Mount an air regulator on the front of a machine's pedestal. The pedestal wall is 16 mm steel with four M6 threads in a rectangle 184 x 80 mm; take its centre as datum. There is room for 300 x 130 mm.

The regulator's body is 80 x 70 mm and 36 mm deep, and weighs about 0.5 kg. Its centre must sit 25 mm to the right of the datum. Two M5 x 45 screws go through it from the front, at opposite corners: 32 mm left and 27 down, 32 mm right and 27 up. Three hose fittings stick out 22 mm on its right side.

An operator turns and locks its knob now and then. The wall is painted before the regulator arrives, and nobody should have to drill it if another make is bought one day. Make 40 a year.

The regulator's own hole pattern belongs on a loose plate, so that a change of make costs one small part and leaves the pedestal alone. I laser cut it from S235, tumble the edges and powder coat it.

Thickness follows from the screws: 45 mm less the regulator's 36 leaves 9 mm, so a 10 mm plate gives M5 nearly two diameters of thread, and the tips don't reach the painted wall. Thinner plate would let them push against it.

The plate is 210 x 105 mm with 5 mm corners. Four 6.6 mm holes match the wall's threads and keep about 13 mm to the edges. The regulator's two tapped holes lie at 7 mm left and 27 down, and at 57 mm right and 27 up. Its fittings end 87 mm right of centre, still over the plate.

CAD program (OpenSCAD, mm):

```openscad
// Air plate.

$fn = 96;

LIGHT = 10;
FREE_M6 = 6.6;

AIR_PLATE = [210, 105];
AIR_CORNER = 5;
AIR_SCREWS = [for (x = [-92, 92], y = [-40, 40]) [x, y]];
REGULATOR_X = 25;
REGULATOR_SCREWS = [[-32, -27], [32, 27]];
REGULATOR_HOLE = 5;

module rounded_rectangle(size, r) {
    offset(r = r)
        square([size[0] - 2 * r, size[1] - 2 * r], center = true);
}

module holes(points, d) {
    for (p = points)
        translate(p)
            circle(d = d);
}

linear_extrude(height = LIGHT)
    difference() {
        rounded_rectangle(AIR_PLATE, AIR_CORNER);
        holes(AIR_SCREWS, FREE_M6);
        translate([REGULATOR_X, 0])
            holes(REGULATOR_SCREWS, REGULATOR_HOLE);
    }
```
